- Each pole of a three-pole switch needs a conductor from its busbar stab to its fixed switch contact: 60 A continuously, 600 V AC.
- Measure along the pole from the stab's bolt. The stab bolts on from behind, and the switch contact from the front at 33 mm. Both have M5 bolts and feet about 18 mm square.
- The conductor lies on a moulded insulating base, which can be shaped and cored for its fixings. Where the stab passes through, the base is open for 10 mm on either side of the bolt.
- An insulating wall stands 13 mm before the stab's bolt. Barriers stand 21.5 mm to either side of the pole's centreline.
- Plugging the unit onto its busway pushes the stab forward, away from the base. Moving blades rub in the switch contact.
- Joints must stay good for years in indoor air without attention.
- Three a unit, so 6,000 a year.

Both contacts lie on one line, so the conductor can be a flat bar, 68 x 18 x 3 mm, with no bends.

- **Section.** The weakest place is at a bolt hole: (18 - 5.5) x 3 = 37.5 mm², or 60 / 37.5 = 1.6 A/mm². The 18 mm width also gives each contact's foot its full seat.
- **Two fixing screws, at 17 and 49 mm.** Plugging in lifts the stab's end, and one screw alone would let the bar rock. They stand on either side of the switch contact, with 3 mm between its foot and their 8 mm heads.
- **Holes.** 5.5 mm for the M5 bolts, 4.5 mm for 4.2 mm tapping screws.
- **Ends.** The bar stops 1 mm short of the insulating wall, and its corners have a 2 mm radius.

ETP copper carries the current with little heat. At 6,000 a year a small blanking tool pays, and it pierces all four holes. Tin plating keeps the bolted faces from oxidising.

The part in CadQuery (millimetres):

```python
"""Line strap. x runs along the pole, with the stab's bolt at x = 58; z = 0 is the face that lies on the base."""

import cadquery as cq

PLATE = 3
STRAP_W = 18
STAB_X = 58
JAW_X = 91
LINE_STRAP = {"ends": (46, 114), "bolts": (STAB_X, JAW_X), "screws": (75, 107)}
strap = LINE_STRAP

bar = (
    cq.Workplane("XY")
    .center(sum(strap["ends"]) / 2, 0)
    .rect(strap["ends"][1] - strap["ends"][0], STRAP_W)
    .extrude(PLATE)
    .edges("|Z")
    .fillet(2)
)
for kind, d in (("bolts", 5.5), ("screws", 4.5)):
    holes = cq.Workplane("XY").pushPoints([(x, 0) for x in strap[kind]]).circle(d / 2).extrude(PLATE)
    bar = bar.cut(holes)

result = bar
```
